- Rubbing face on the guides that steer a container into place as a crane lowers it onto a vehicle.
- It lies on a 10 mm steel flare that leans outward by 25° from the upright and is 309 mm high along its slope.
- Datum: the flare's lower edge, midway along the part. The flare has four M10 threads, 560 apart lengthwise and 180 apart up the slope, centred 150 mm up.
- Boxes of up to 35 t scrape down it with steel corners and rails, day and night.
- Below the flare a box has 46 mm of play on each side; at least 25 must remain.
- Mechanics replace it outdoors. Make 320 a year, plus spares.

This part exists to be worn away, so I make it a flat plate of 450 HB wear steel, laser cut, with nothing on it that needs forming. It is 700 x 300 and covers nearly the whole slope.

At 20 mm thick, with its lower edge bevelled, it stands 11 mm into the throat and leaves a box 35 mm. It weighs 31 kg, so changing it takes two people or a hoist.

Screw heads must not catch a passing corner. The four holes are 11 mm with 90° countersinks 22.4 across, drilled with carbide because of the hardness, and the heads lie flush. The heads wear along with the plate, so it has to be changed while their sockets still hold a key, after about 2 mm. The corners are rounded to 10 mm.

The lower edge has a 45° bevel along its whole length, cut 18 mm deep from the rubbing face. Left square, it would be a ledge 18 mm wide, and a seated box has its bottom rails below it: a crane that lifts the box out could hook a rail there and pull the vehicle up with it. The bevel leaves 2 mm of square edge at the flare, and a rising rail meets a slope only 20° from the upright. The four holes fit either way up, so the upper edge has the same bevel: a plate put on upside down is still right.

CAD program (build123d, mm):

```python
"""Side liner."""

from functools import cache
from build123d import *

PLATE = 10
HEAVY = 20
CLEAR = {3: 3.4, 6: 6.6, 8: 9, 10: 11, 12: 13.5, 14: 15.5, 16: 17.5, 20: 22, 24: 26}
SINK = 2.24  # ISO 10642 head, times the thread
LINER_L = 700
LINER_W = 300
LINER_BEVEL = 18  # at 45 degrees, so that a rising box can't hook under the plate
LINER_HOLES = (560, 180)
LOW = (Align.CENTER, Align.MIN)


def grid(across, along):
    return [(u * across / 2, v * along / 2) for u in ((-1, 1) if across else (0,)) for v in ((-1, 1) if along else (0,))]


def liner_holes(y=0):
    return [(y + u, LINER_W / 2 + v) for u, v in grid(*LINER_HOLES)]


@cache
def make_side_liner():
    with BuildPart() as piece:
        with BuildSketch():
            RectangleRounded(LINER_L, LINER_W, PLATE, align=LOW)
        extrude(amount=HEAVY)
        with BuildSketch(Plane.YZ) as section:
            Rectangle(LINER_W, HEAVY, align=Align.MIN)
            chamfer(section.vertices().group_by(Axis.Y)[-1], LINER_BEVEL)  # both long edges: the plate fits either way up
        extrude(amount=LINER_L, both=True, mode=Mode.INTERSECT)
        with Locations(Plane.XY.offset(HEAVY)), Locations(liner_holes()):
            CounterSinkHole(CLEAR[10] / 2, SINK * 10 / 2, counter_sink_angle=90)
    return piece.part


result = make_side_liner()
```
